A wheeled robot's body has side walls of 2 mm mild steel, each with a round opening over the wheel. The edge of that opening gets knocked and leaned on, and needs stiffening from outside.

Sizes are from the wheel's axle:
- The opening has a radius of 150 mm. It ends 77 mm above the axle at the rear and 98 mm above it at the front.
- Behind the wall, a wheel arch of 2 mm steel follows the opening. It is 76 mm deep, and is welded to the wall's edge and, at its inner end, to a 6 mm plate.
- The tyre has a radius of 130 mm and turns inside the opening.
- The wall is flat up to 117.4 mm ahead of the axle, where it begins to bend inward.
- A band round the body's top starts 205 mm above the axle.
- The piece is joined to the steel body for good, before the body is painted.
- One design serves left and right; 40 a year.

The wheel arch braces the wall's edge from behind, but the wall round it is thin sheet that a knock can dent, so the simplest cure is a second layer there. I cut an arc from 2 mm S235, the same steel as the wall, so that it welds without trouble and takes the same powder coat. Welded on, it doubles the edge to 4 mm, and if the two layers act as one they are up to eight times as stiff in bending. That is the gain of the sheet alone; the edge as a whole gains less, since the arch already braces it.

The inner radius is 150.1 mm, which leaves the opening's edge just proud and the tyre's 20 mm of room untouched. The outer radius is 172 mm, 33 mm short of the top band. The front end is cut off upright at 116 mm, so that the piece lies on flat sheet and does not stand off where the wall bends away. That narrows its front foot to about 3 mm. Being flat, it turns over for the other side. Laser cutting needs no tool, and tumbling takes off the sharp edges.

The part in build123d (millimetres):

```python
"""Arch trim."""

import math
from build123d import *

RECESS_D = 11
RECESS_STEP = 0.6
SHEET_T = 2
BODY_TOP = 348
FLANK_X = (-121, 180)
ARCH_TRIM_W = 22
TYRE_D = 260
AXLE_Z = TYRE_D / 2
ARCH_R = 150
ARCH_ANGLES = (31, 139)


def polar(radius, angle, z=0):
    return Vector(radius * math.cos(math.radians(angle)), radius * math.sin(math.radians(angle)), z)


def half_section(profile):
    """The face through the corners (diameter, z), to be revolved about z."""
    return Face(Wire.make_polygon([(d / 2, 0, z) for k, (d, z) in enumerate(profile) if (d, z) != tuple(profile[k - 1])]))


def turned(profile, at=Location()):
    return Solid.revolve(half_section(profile), 360, Axis.Z).moved(at)


def outline(points, radius=0):
    """A flat face with rounded corners."""
    face = Face(Wire.make_polygon([tuple(p) for p in points]))
    face = face if face.normal_at().Z > 0 else -face
    return face.fillet_2d(radius, face.vertices()) if radius else face


def disc(d, at=(0, 0)):
    return Face(Wire.make_circle(d / 2, Plane((*tuple(at)[:2], 0))))


def facing(point, way):
    """A place whose z points along way."""
    return Plane(origin=point, z_dir=way).location


UP = Vector(0, 0, 1)


def drill(holes):
    """Takes the holes out of the piece that is being built."""
    cutters = []
    for hole in holes:
        profile = [(0, -hole.depth - 0.3 * hole.d), (hole.d, -hole.depth)]
        if hole.thread:
            profile += [(hole.d, -hole.thread_depth), (hole.thread, -hole.thread_depth)]
        if hole.sink:
            profile += [(hole.d, (hole.d - hole.sink) / 2), (hole.sink, 0)]
        if hole.recess:
            profile.append((RECESS_D, RECESS_STEP))  # the rim of the drill's point
        cutters.append(turned([*profile, (profile[-1][0], hole.recess or 1), (0, hole.recess or 1)], facing(hole.at, -hole.way)))
    add(cutters, mode=Mode.SUBTRACT)


def pierced(face, *windows):
    return face.cut(*windows).faces()[0]


REAR_EDGE_Z, FRONT_EDGE_Z = (AXLE_Z + polar(ARCH_R, angle).Y for angle in ARCH_ANGLES)


def arch_trim_flat():
    """x runs rearward from the axle, y upward from the floor; the axle is at y = 130. It stiffens the side wall's edge over the wheel."""
    front, rear, top = FLANK_X[0] + 5, FLANK_X[1], BODY_TOP
    flank = outline([(front, FRONT_EDGE_Z), (0, FRONT_EDGE_Z), (0, REAR_EDGE_Z), (rear, REAR_EDGE_Z), (rear, top), (front, top)])
    return pierced((disc(2 * (ARCH_R + ARCH_TRIM_W), (0, AXLE_Z)) & flank).faces()[0], disc(2 * ARCH_R + 0.2, (0, AXLE_Z)))


face = arch_trim_flat()
thickness = SHEET_T
holes = ()

with BuildPart() as part:
    extrude(face, thickness, dir=UP)
    if holes:
        drill(holes)

result = part.part
```
